To lock a bicycle's handlebar stem at any height, a loose piece below the stem's hollow quill is drawn upward by a long bolt until both jam in the steerer. The steerer's bore is 25.5 mm; the quill is 25.4 mm across and ends in a 45-degree slant. An M8 bolt comes down the middle, threaded over its last 28 mm only, and ends 26 mm below the point where the slant crosses the axis. The bolt may be tightened to 10 kN, the piece must drop free again when the bolt is slackened and tapped, and 30,000 are needed a year.

Sliding on the quill's slant is what makes this piece jam, so it is a plain cylinder with a matching 45-degree top. I saw it from 25.4 mm round bar of 6061-T6: one slanted cut, one square cut, then drilling and tapping.

At 25.4 mm it has 0.1 mm of play in the steerer, enough to slide and little enough to jam after a small sideways shift. It is 24 mm long on the axis, so the bolt passes right through.

The lower 16 mm is tapped M8, two diameters. At 10 kN, taking half the thread's cylinder as metal, the shear is 10,000 / 201 mm² = 50 MPa. Above the thread the hole opens to 9 mm, because the bolt's plain shank would otherwise run into the thread before the joint is tight.

The part in CadQuery (millimetres):

```python
"""Wedge."""

import cadquery as cq

QUILL_D = 25.4
WEDGE_L = 24
WEDGE_THREAD = 16
STEM_BOLT = (8, 9, 14)


def rod(d, z0, z1):
    return cq.Workplane("XY", origin=(0, 0, z0)).circle(d / 2).extrude(z1 - z0)


slope = (
    cq.Workplane("XZ")
    .polyline([
        (-2 * QUILL_D, 2 * QUILL_D),
        (2 * QUILL_D, -2 * QUILL_D),
        (2 * QUILL_D, 2 * QUILL_D),
    ])
    .close()
    .extrude(QUILL_D, both=True)
)

wedge = (
    rod(QUILL_D, -WEDGE_L, QUILL_D)
    .cut(slope)
    .cut(rod(STEM_BOLT[0], -WEDGE_L, QUILL_D))
    .cut(rod(STEM_BOLT[1], WEDGE_THREAD - WEDGE_L, QUILL_D))  # clears the end of the bolt's thread
)

result = wedge
```
